Inside a pipette, a 9.27 mm POM piston slides 18 mm through a fixed O-ring, 9 x 1.5 mm, in silicone grease. The ring drags with up to 1.4 N either way and must not shuttle in its recess. A small part between a spring and the ring is to keep it seated.

Take z from the recess floor. The recess is 11.94 mm across up to z 1.8, then opens to 12.74 mm at its rim, z 3. The ring's top lies at about z 1.5. The spring comes from above with 3 N and is 11.8 mm across, of 0.7 mm wire. Around the part there is a threaded bore, 14.9 mm clear, up to z 5.5; above that only 12 mm is free.

All of the spring's force must reach the ring, even as the rubber settles. Plan for 100,000 a year.

The spring's 3 N exceeds the 1.4 N of drag, so the ring stays down provided that nothing else carries the force. I therefore make the bush 3.3 mm tall. Standing on the ring, its flange hangs 0.6 mm above the recess rim, and it can follow the rubber down by 0.3 mm before its nose meets the recess.

The nose is 11.74 mm across at the ring, 0.1 mm clear a side, and widens to 12.4 mm under the flange, inside the recess's own flare. The bore is 9.5 mm at the nose. That leaves about 0.12 mm around the piston, too little for the rubber to creep into.

A flange 14 mm across and 1.2 mm thick seats the spring and passes through the threaded bore. The bush is POM like the piston, a pair that wears and squeaks when dry; the silicone grease on the piston lets them slide easily if they touch. The moulding is parted and gated at the flange, so that no seam or gate mark meets the O-ring.

CAD program (build123d, mm):

```python
"""Seal bush, nose down. Its z 0 is the nose's end, which stands about 1.5 mm above the recess floor."""

from math import radians, tan
from build123d import *

DRAFT = 0.5  # degrees
SLOPE = tan(radians(DRAFT))
PLAY = 0.2
END_PLAY = 0.3
PISTON_D = 9.27
GLAND_D = 11.94
BUSH_H, BUSH_FLANGE_D, BUSH_FLANGE_T = 3.3, 14, 1.2


def revolved(*points):
    """A round body about Z from its (radius, height) corners."""
    with BuildPart() as body:
        with BuildSketch(Plane.XZ):
            Polygon(*points, align=None)
        revolve(axis=Axis.Z)
    return body.part


def pin(d, wide, narrow, x=0):
    """A drafted peg or cored hole, d across at height wide."""
    return Pos(x, 0) * revolved((0, wide), (d / 2, wide), (d / 2 - SLOPE * abs(narrow - wide), narrow), (0, narrow))


nose, flange = (GLAND_D - PLAY) / 2, BUSH_H - BUSH_FLANGE_T
with BuildPart() as bush:  # its nose stands on the O-ring, its flange clear of the recess rim
    add(revolved((0, 0), (nose, 0), (nose + 0.35, flange), (0, flange)))
    add(pin(BUSH_FLANGE_D, BUSH_H, flange))
    add(pin(PISTON_D + END_PLAY, BUSH_H, 0), mode=Mode.SUBTRACT)

result = bush.part
```
